A robot's column is stopped by a peg that pushes a block along a slot in the base onto a buffer. This part keeps the block in its slot. 400 a year.

Datum: slot centre on the base's top face; x toward the column's axis, y along the slot.

- Base pad 112 × 276 mm, corners R24; slot 72 × 244.
- M10 threads, 22 deep: x −46, y ±40 and ±108; x 46, y ±70 and ±108.
- Block: 71.5 wide, 74 long, top 0.5 below the face; toward its ends only a cheek 6.7 wide remains at each side. Its nose, 40 wide and 24 long, rises 32 and travels ±80.
- Buffers at the slot's ends, 40 across, stand 5 above the face.
- Turning screw heads sweep a 143 mm radius about x 188, 3 mm above the face.
- The peg passes 18 mm above the face.
- At impact the block's rear end, at y 43, lifts with 48 kN.

The block tips when it is struck, so the cover must be a strong frame rather than a lid. Its opening is 50 × 244 mm. That leaves 5 mm beside the nose and covers the block's cheeks over their full width.

The inner rail is the critical one, because a 146 mm radius cuts it back to clear the screw heads. With half the lift, between screws at y ±70, a fixed beam sees 24 kN × 27 × 113² / 140² ≈ 420 N m. Beside the screw hole about 24 × 10 mm of section is left, which gives some 1,060 MPa. Mild steel would fold. Wear plate of 450 HB yields near 1,200 MPa and needs no hardening after laser cutting. The margin is thin and should be tested.

Plate of 10 mm with 5.5 mm button heads makes 15.5 mm, under the peg's 18. Paint keeps off rust.

The part in CadQuery (millimetres):

```python
"""Stop cover."""

import math
import cadquery as cq

CLEAR = {3: 3.4, 4: 4.5, 5: 5.5, 6: 6.6, 8: 9, 10: 11, 12: 13.5, 20: 22}


def polar(r, degrees):
    return r * math.cos(math.radians(degrees)), r * math.sin(math.radians(degrees))


def grid(xs, ys):
    return [(x, y) for x in xs for y in ys]


RANGES = {"A1": (-185, 185), "A2": (-185, 65), "A3": (-138, 166), "A4": (-350, 350), "A5": (-130, 130), "A6": (-350, 350)}
OVERRUN = 1  # A1, A2, A3 and A5 meet a buffer so many degrees past their range
GEAR_1_OD = 290
BUFFER_1_LENGTH, BUFFER_1_STUD = 60, 16
DOG_R = 192
DOG_D = 36
SLOT_W = 72
SLIDER_CHEEK = 7
NOSE_T = 24
STOP_COVER_T = 10
SLIDER_TRAVEL = round(polar(DOG_R, RANGES["A1"][1] + OVERRUN - 180)[1] + (DOG_D + NOSE_T) / 2)
SLOT_L = 2 * (SLIDER_TRAVEL + BUFFER_1_LENGTH) + NOSE_T
STOP_FACE_X, STOP_PAD_W, STOP_PAD_L, STOP_PAD_R = -188, SLOT_W + 40, SLOT_L + 2 * BUFFER_1_STUD, 24
STOP_COVER_BOLTS = grid((-46,), (-108, -40, 40, 108)) + grid((46,), (-108, -70, 70, 108))

slot = (
    cq.Workplane("XY")
    .rect(SLOT_W - 2 * SLIDER_CHEEK - 8, SLOT_L)
    .extrude(STOP_COVER_T)
    .edges("|Z")
    .fillet(6)
)

# clears the A1 case screws
case = cq.Workplane("XY").center(-STOP_FACE_X, 0).circle(GEAR_1_OD / 2 + 1).extrude(STOP_COVER_T)

cover = (
    cq.Workplane("XY")
    .rect(STOP_PAD_W + 10, STOP_PAD_L)
    .extrude(STOP_COVER_T)
    .edges("|Z")
    .fillet(STOP_PAD_R)
    .cut(slot)
    .cut(case)
    .faces(">Z")
    .workplane(origin=(0, 0, STOP_COVER_T))
    .pushPoints(STOP_COVER_BOLTS)
    .hole(CLEAR[10])
)

result = cover
```
